- Front end of a 40 mm square servo motor: it locates the motor on the machine and carries the front bearing. 20,000 a year.
- Datum: mounting face z = 0, rearward positive; angles seen from the rear.
- Machine: 30 H7 bore for a pilot 2.5 high; two M4 screws on a 46 circle at 45° and 225°.
- Bearing 10 x 22 x 6, front at z = 0, held both ways. Its inner ring (13.8 outside) turns, and is pressed on the shaft by a sleeve of under 12 from the front.
- Stator frame: 40 square, face at z = 5, bore 36. The joint must centre and keep water out (IP67).
- Two M2.5 bolts from behind on a 47 circle at 135° and 315°, ending at z = 0.8.
- The winding starts at z = 8.4.
- Loads: 126 N radial, 29 N rearward thrust, 42 N forward preload, 0.86 N m.
- Runs at about 90 °C.

The flange has to line up three things: machine, bearing and stator. I die-cast it in A380 and turn pilot, bearing seat and rear spigot, so only the working faces cost machining.

The pilot is 29.99 across, with a relief at its root so that the machine's edge cannot hold the faces apart. The bearing seat is 0.01 tight when cold. At 90 °C the aluminium has outgrown the steel ring by about 0.015, which leaves the ring some 0.005 free; the radial load stands still on the outer ring, so it has little cause to creep. A shoulder takes the preload, which outweighs the 29 N of thrust; a circlip groove holds the bearing against harder rearward pushes. In front of the inner ring the shoulder is relieved by 0.5, and a 12 mm opening passes the sleeve.

The spigot is 35.97 across in the 36 bore. Its groove squeezes a 1 mm O-ring by a fifth. It ends at z = 8.2, just short of the winding.

A cored ring between bearing boss and spigot avoids a thick lump of metal and leaves 2.3 round the seat. The tie-bolt holes are tapped right through and take in 4.2 mm of each bolt, 3.9 of it full thread.

The model, in CadQuery:

```python
"""Flange."""

import math
import cadquery as cq

SIDE = 40
FLANGE_T = 5
LEAD_IN = 0.3
PILOT_D, PILOT_H, PILOT_EDGE, PILOT_RELIEF_W, PILOT_RELIEF_D = 29.99, 2.5, 0.5, 0.8, 29.5
OPENING_D = 12
MOUNT_D, MOUNT_PCD, MOUNT_ANGLES, MOUNT_SINK = 4.5, 46, (45, 225), 5.3
FLANGE_CORNER, FLANGE_DRAFT = 1.5, 2
FACE_D, FACE_EDGE = 53.8, 0.8  # beyond this circle the four corners are chamfered
TIE_M = 2.5
TIE_PCD = 47
TIE_ANGLES = (135, 315)
TIE_SINK = 3.1
FRONT_BEARING = (10, 22, 6)
SEAT_FIT = 0.01  # the bearing seat is so much tight
CIRCLIP_T, CIRCLIP_GROOVE_D, CIRCLIP_GROOVE_W, CIRCLIP_PLAY = 1, 23, 1.1, 0.05  # DIN 472 22 x 1
GROOVE_W = 1.3
GROOVE_DEPTH = 0.8
SPIGOT_L, SPIGOT_PLAY, GROOVE_AT = 3.2, 0.03, 0.8
REGISTER_D = 36  # flange in frame
FLANGE_POCKET, POCKET_DRAFT, POCKET_R = (26.6, 31.8, 3.5), 5, 0.8  # inner and outer diameter and floor
SEAL_RELIEF_D, SEAL_RELIEF = 19, 0.5  # keeps the flange off the inner ring


def polar(r, angle):
    return r * math.cos(math.radians(angle)), r * math.sin(math.radians(angle))


def circle_of(pcd, angles):
    return [polar(pcd / 2, a) for a in angles]


def slope(degrees):
    return math.tan(math.radians(degrees))


def half_section(points):
    """What a revolve about z needs, from (diameter, z) corners."""
    return cq.Workplane("XZ").polyline([(d / 2, z) for d, z in points]).close()


def spigot(d, root_z, way):
    """Corners of a spigot with its O-ring groove, from its root to its end."""
    d, groove = d - SPIGOT_PLAY, d - 2 * GROOVE_DEPTH
    steps = [(d, 0), (d, GROOVE_AT), (groove, GROOVE_AT), (groove, GROOVE_AT + GROOVE_W), (d, GROOVE_AT + GROOVE_W),
             (d, SPIGOT_L - LEAD_IN), (d - 2 * LEAD_IN, SPIGOT_L)]
    return [(x, root_z + way * z) for x, z in steps]


FLANGE_END = FLANGE_T + SPIGOT_L
PILOT = [(PILOT_D - 2 * PILOT_EDGE, -PILOT_H), (PILOT_D, PILOT_EDGE - PILOT_H), (PILOT_D, -PILOT_RELIEF_W), (PILOT_RELIEF_D, -PILOT_RELIEF_W), (PILOT_RELIEF_D, 0)]
FRONT_SEAT = FRONT_BEARING[1] - SEAT_FIT
CIRCLIP_END = FRONT_BEARING[2] + CIRCLIP_T + CIRCLIP_PLAY
FLANGE_BORE = [(FRONT_SEAT + 2 * LEAD_IN, FLANGE_END), (FRONT_SEAT, FLANGE_END - LEAD_IN), (FRONT_SEAT, CIRCLIP_END), (CIRCLIP_GROOVE_D, CIRCLIP_END),
               (CIRCLIP_GROOVE_D, CIRCLIP_END - CIRCLIP_GROOVE_W), (FRONT_SEAT, CIRCLIP_END - CIRCLIP_GROOVE_W), (FRONT_SEAT, 0),
               (SEAL_RELIEF_D, 0), (SEAL_RELIEF_D, -SEAL_RELIEF), (OPENING_D, -SEAL_RELIEF), (OPENING_D, LEAD_IN - PILOT_H), (OPENING_D + 2 * LEAD_IN, -PILOT_H)]
CORNER_CHAMFER = [(FACE_D, 0), (FACE_D + 2 * FACE_EDGE, FACE_EDGE)]


def flange_plate():
    return (
        cq.Workplane(cq.Plane((0, 0, FLANGE_T), (1, 0, 0), (0, 0, -1)))
        .placeSketch(cq.Sketch().rect(SIDE, SIDE).vertices().fillet(FLANGE_CORNER))
        .extrude(FLANGE_T, taper=FLANGE_DRAFT)
    )


def flange_pocket():
    """The cored ring between bearing boss and spigot."""
    inner, outer, floor = FLANGE_POCKET
    lean = 2 * (FLANGE_END - floor) * slope(POCKET_DRAFT)
    return (
        half_section([(inner, FLANGE_END), (inner + lean, floor), (outer - lean, floor), (outer, FLANGE_END)])
        .revolve(360, (0, 0), (0, 1))
        .faces("<Z").edges().fillet(POCKET_R)
    )


flange = (
    flange_plate()
    .cut(half_section([*CORNER_CHAMFER, (FACE_D + 2 * FACE_EDGE, 0)]).revolve(360, (0, 0), (0, 1)))
    .union(half_section([(0, -PILOT_H), *PILOT, *spigot(REGISTER_D, FLANGE_T, 1), (0, FLANGE_END)]).revolve(360, (0, 0), (0, 1)))
    .cut(half_section([(0, FLANGE_END), *FLANGE_BORE, (0, -PILOT_H)]).revolve(360, (0, 0), (0, 1)))
    .cut(flange_pocket())
)

face = cq.Workplane(cq.Plane((0, 0, 0), (1, 0, 0), (0, 0, -1)))
for d, sink, places in ((MOUNT_D, MOUNT_SINK, circle_of(MOUNT_PCD, MOUNT_ANGLES)), (TIE_M, TIE_SINK, circle_of(TIE_PCD, TIE_ANGLES))):
    flange = flange.copyWorkplane(face).pushPoints([(x, -y) for x, y in places]).cskHole(d, sink, 90, FLANGE_T)

result = flange
```
